On a small tracked robot the slack upper run of a plastic track passes over a suspension pivot, and would drag on its 12 mm steel washer and screw head. Something has to carry the run clear of them, turning freely at about 300 rpm without regular oiling, in dust. The place for it is the pivot's stainless hub, 9.9 mm in diameter, between the arm's face and the washer, which stand 6.0 to 6.2 mm apart. The track's edge begins 2.5 mm out from the arm's face, and the load is only the weight of a few links, under 1 N. We need 2,000 a year.

Under 1 N at 300 rpm is a light duty, so a plain ring running loose on the hub is enough, without a bearing. I turn it from acetal rod, which runs dry on smooth stainless steel and is gentle on a plastic track. The bore is reamed, and the second end is faced to length.

The outside is 14 mm, so the track rides 1 mm above the edge of the 12 mm washer. The 10 mm bore gives 0.1 mm of play on the hub and leaves a 2 mm wall.

At 5.9 mm long, the ring keeps at least 0.1 mm of end play when the gap is at its smallest, so it can't be pinched. The track's edge lies over the outer 3.4 mm or so of that length. Chamfers of 0.3 mm take the sharp edges off both ends.

CAD program (FreeCAD, mm):

```python
"""Return roller."""

import FreeCAD as App
import Part
from FreeCAD import Vector

ARM_T = 3
EDGE = 0.3
PIVOT_L = 9
ROLLER_D, ROLLER_BORE, ROLLER_PLAY = 14, 10, 0.1  # loose on the rear hub, it carries the slack top run above the washer and the screw's head
length = PIVOT_L - ARM_T - ROLLER_PLAY

sleeve = Part.makeCylinder(ROLLER_D / 2, length)
sleeve = sleeve.cut(Part.makeCylinder(ROLLER_BORE / 2, length + 2, Vector(0, 0, -1)))
rims = [e for e in sleeve.Edges if isinstance(e.Curve, Part.Circle)]
sleeve = sleeve.makeChamfer(EDGE, rims)

result = sleeve
Part.show(result)
```
